The magnetic core of a four-pole alternator rotor turns at 1,500 rpm inside a stator of 320 mm bore and 420 mm length. It must carry 0.052 Wb per pole, with a 2 mm air gap at the middle of each pole and a field close to a sine wave. It sits on a 100 mm shaft seat, 0.09 mm oversize, with a key 28 mm wide whose top is 56.4 mm from the axis. Each pole holds a field coil and four 8 mm copper rods on a radius of 148 mm, at 7 and 21 degrees either side of its centreline. Two 12 mm rods per pole hold the coil's ends; they lie 30 mm either side of the centreline, 131 mm out along it. We build 300 rotors a year.

I stamp the core from 0.5 mm electrical steel. One core takes 840 laminations, so 252,000 a year pay for a die. The stack is welded between the poles, and its bore is ground for the shrink fit.

The pole body is 100 mm wide. Its flux density is 0.052 / (0.100 x 0.420) = 1.24 T, which leaves room for leakage flux before the steel saturates. The yoke is a 140 mm square. It is narrowest between the bore and the inner corner where a pole body meets the square: 36 mm, where half the flux would pass at 0.026 / (0.036 x 0.420) = 1.72 T, close to saturation. So the core relies on the shaft, which must be solid steel: shrunk in without a gap, it takes the flux that the laminations can't. From that corner to the axis there are 86 mm of steel, at 0.72 T on average.

The shoes are 172 mm wide and hold the coils in against rotation. Their faces have a radius of 146 mm instead of 158, so the gap grows from 2 mm at the middle to 4.1 mm at the tips. This shapes the field toward a sine. Rod holes have 0.1 mm of play.

The model, in build123d:

```python
"""Rotor core."""

import math
from functools import cache
from build123d import *

CORE_L = 420
CORE_BORE = 320
AIR_GAP = 2
POLE_W = 100
POLE_ROOT = 70
POLE_NECK = 125
SHOE_W = 172
SHOE_R = 146
DAMPER_D = 8
DAMPER_R = 148
DAMPER_ANGLES = (-21, -7, 7, 21)
SUPPORT_D = 12
SUPPORT_Y = 30
CORE_SEAT = 100
CORE_KEY = (28, 16, 200)
ADD = Mode.ADD
CUT = Mode.SUBTRACT
X = Vector(1, 0, 0)


def polar(r, angle):
    return r * math.cos(math.radians(angle)), r * math.sin(math.radians(angle))


def outline(corners):
    """A polygon; a third number rounds that corner."""
    with BuildSketch() as sketch:
        Polygon(*[c[:2] for c in corners], align=None)
        for u, v, r in (c for c in corners if len(c) > 2):
            fillet(sketch.vertices().sort_by_distance((u, v, 0))[0], r)
    return sketch.sketch


def disc(d, bore=0, at=(0, 0)):
    with BuildSketch() as sketch, Locations(at):
        Circle(d / 2)
        if bore:
            Circle(bore / 2, mode=CUT)
    return sketch.sketch


def panes(w, h, r=0, at=((0, 0),)):
    """Rectangles, with corners of radius r, about the points at."""
    with BuildSketch() as one:
        RectangleRounded(w, h, r) if r else Rectangle(w, h)
    return Sketch([Pos(*p) * one.sketch.face() for p in at])


def shaped(section):
    return outline(section) if isinstance(section, list) else section


def along_x(section, x0, x1, mode=ADD):
    """Extrudes a section drawn in (y, z)."""
    extrude(Plane.YZ.offset(x0) * shaped(section), x1 - x0, dir=X, mode=mode)


def block(x, y, z, mode=ADD, r=0):
    """A block between the limits x, y and z, all its edges rounded by r."""
    x, y, z = sorted(x), sorted(y), sorted(z)
    box = Solid.make_box(x[1] - x[0], y[1] - y[0], z[1] - z[0], Plane((x[0], y[0], z[0])))
    add(box.fillet(r, box.edges()) if r else box, mode=mode)


def bosses(d, places, way, length, mode=ADD):
    add([Solid.make_cylinder(d / 2, length, Plane(p, z_dir=way)) for p in places], mode=mode)


def holes(d, places, way, depth):
    bosses(d, places, way, depth, CUT)


def on_x(x, spots):
    return [(x, y, z) for y, z in spots]


def around(section, count, start=0):
    """Copies of a section, evenly about its origin."""
    return Sketch([Rot(0, 0, start + 360 * k / count) * shaped(section).face() for k in range(count)])


ROTOR_R = CORE_BORE / 2 - AIR_GAP
DAMPERS = [polar(DAMPER_R, 90 * k + a) for k in range(4) for a in DAMPER_ANGLES]
SUPPORTS = [spot for s in (-1, 1) for t in (-1, 1) for y, z in [(s * SUPPORT_Y, t * (POLE_NECK + SUPPORT_D / 2))] for spot in ((y, z), (z, y))]


def key_z(seat, key):
    """Height of a key's middle: it stands two fifths of its height out of the shaft."""
    return seat / 2 - 0.1 * key[1]


def pole_section(length):
    """Four salient poles round the shaft's seat; each face is graded, so that the gap doubles toward its tips and the field is near a sine."""
    along_x(panes(2 * POLE_ROOT, 2 * POLE_ROOT), 0, length)
    shoe = disc(2 * SHOE_R, at=(ROTOR_R - SHOE_R, 0)) & panes(ROTOR_R, SHOE_W, at=[(POLE_NECK + ROTOR_R / 2, 0)])
    along_x(around(panes(POLE_NECK - POLE_ROOT, POLE_W, at=[((POLE_ROOT + POLE_NECK) / 2, 0)]), 4), 0, length)
    along_x(around(shoe, 4), 0, length)
    holes(DAMPER_D + 0.1, on_x(0, DAMPERS), X, length)
    holes(SUPPORT_D + 0.1, on_x(0, SUPPORTS), X, length)


def keyway_top(seat, key):
    return key_z(seat, key) + key[1] / 2 + 0.2


def keyway(seat, key, length, start=0):
    block((start, start + length), (-key[0] / 2, key[0] / 2), (0, keyway_top(seat, key)), CUT)


@cache
def make_rotor_core():
    with BuildPart() as part:
        pole_section(CORE_L)
        holes(CORE_SEAT, [(0, 0, 0)], X, CORE_L)
        keyway(CORE_SEAT, CORE_KEY, CORE_L)
    return part.part


result = make_rotor_core()
```
